On each idler wheel of a tracked robot, two 6205 bearings run on a fixed axle of 24.99 mm, and this part keeps their inner rings apart. The outer rings sit against both sides of a 12 mm wide web in the turning hub, whose bore is 46 mm; the inner rings' flat faces begin at about 27 mm diameter and end near 33 mm. A side blow can push up to 1.1 kN along the axle through the part, which stands still in grease behind a seal, and 40 are needed a year.

The length is the one size that matters. It is 12 mm, the same as the hub's web, so that the bearings are neither squeezed against each other nor left loose. An ordinary ±0.1 mm can use up the bearings' own axial play, so the spacer is faced to within 0.02 mm of the web's measured width.

The outside is 31 mm. That bears on the inner rings only and leaves 7.5 mm to the turning hub. The bore of 25.2 mm slides over the axle with 0.2 mm to spare, because the bearings do the centring.

After the 0.5 mm chamfers, the contact runs from 27 to 30 mm diameter, or 134 mm². The side blow gives 1,100 / 134 = 8 MPa, so 6061 aluminium is ample and steel would only add weight.

It is turned from bar, parted off and faced to length. Facing makes both ends parallel, which keeps the rings square on the axle.

The model, in CadQuery:

```python
"""Idler spacer."""

import cadquery as cq

LEAD_IN = 0.5  # chamfer on the edges, outside and in the bore
AXLE_D = 25
IDLER_GAP = 12

result = (
    cq.Workplane("XY")
    .circle(31 / 2)
    .circle((AXLE_D + 0.2) / 2)
    .extrude(IDLER_GAP)
    .faces("|Z")
    .edges()
    .chamfer(LEAD_IN)
)
```
